- Hangs one side of a litter drawer under a robot's base plate, by a bought ball slide.
- Datum: underside of the base plate, at the slide's mounting face, midway between the slide's two fixing holes; y along the travel, x away from the drawer.
- Slide: 27 mm high, 10 mm thick, M4 fixings at y ±75, 14 mm below the plate.
- Base plate: 8 mm thick, M4 threads at x 10, y −100, 0 and 100.
- At the drawer's front, a steel ear stops 128 mm from the middle, and stands 7 to 27 mm below the plate. A 16 × 5 mm countersunk magnet on this part must touch it and hold the drawer shut with 40 N.
- Drawn out, the drawer may load each side with 75 N, 310 mm ahead of the middle.
- Free width: 30 mm.
- Two per robot, left and right: 600 a year. One common piece is preferred.

A plain bar does this: aluminium flat, 20 × 25 mm, sawn to 246 mm, then drilled and tapped. It needs no coating indoors.

The length follows from the catch: 128 mm less 5 mm of magnet gives 123 mm from the middle to each end. An M3 thread in both ends lets the same bar serve left and right, simply turned round. These threads sit 16 mm below the plate, where the whole magnet meets the ear and still seats on the bar. In the middle of the bar's end, 12.5 mm below the plate, the magnet would stand 2.5 mm above the ear's top edge, with a tenth of its face off the steel, and wouldn't hold the full 40 N.

Three 4.5 mm holes run down through the 25 mm height, so M4 × 30 screws reach 5 mm into the base plate. The slide's two M4 threads enter from the side, 25 mm away from the nearest of those holes, and have 10 mm of thread.

The drawn-out drawer puts 75 × 0.31 = 23 Nm on the bar. Over the 200 mm between the outer screws that is 116 N. The load also hangs at the drawer's wall, 20 mm inside the screws, and heels the bar on its outer edge, 10 mm outside them: 75 × 30 / 10 = 225 N, or 75 N a screw. The front screw then takes 191 N, little for an M4.

The model, in FreeCAD:

```python
"""Runner. A bar that hangs a slide under the base plate; its origin is in the middle of its top.

That is 10 mm from the brief's datum, away from the drawer. Here x points toward the drawer, against the brief's x.
"""

import FreeCAD as App
import Part
from FreeCAD import Vector

SIDES = {"right": -1, "left": 1}
BOTH = tuple(SIDES.values())
CLEAR = {3: 3.4, 4: 4.5, 5: 5.5, 6: 6.6, 8: 9}  # ISO 273 clearance holes
BASE_Z = 184
SLIDE_Z = 170
CATCH_Z = 168  # below the middle of the bar's end, so that the whole magnet meets the drawer's ear
SLIDE_SCREWS = (-75, 75)
RUNNER_W, RUNNER_H, RUNNER_L, RUNNER_SCREWS = 20, 25, 246, (-100, 0, 100)


def holes(part, points, diameter, direction, depth):
    """Drills the part from each point, along a direction."""
    for p in points:
        part = part.cut(Part.makeCylinder(diameter / 2, depth, p, direction))
    return part


runner = Part.makeBox(RUNNER_W, RUNNER_L, RUNNER_H, Vector(-RUNNER_W / 2, -RUNNER_L / 2, -RUNNER_H))
runner = holes(runner, [Vector(0, y, 0) for y in RUNNER_SCREWS], CLEAR[4], Vector(0, 0, -1), RUNNER_H)
for diameter, depth in ((4, 10), (3.3, 14)):
    points = [Vector(RUNNER_W / 2, y, SLIDE_Z - BASE_Z) for y in SLIDE_SCREWS]
    runner = holes(runner, points, diameter, Vector(-1, 0, 0), depth)
for s in BOTH:
    for diameter, depth in ((3, 10), (2.5, 13)):
        points = [Vector(0, s * RUNNER_L / 2, CATCH_Z - BASE_Z)]
        runner = holes(runner, points, diameter, Vector(0, -s, 0), depth)

result = runner
Part.show(result)
```
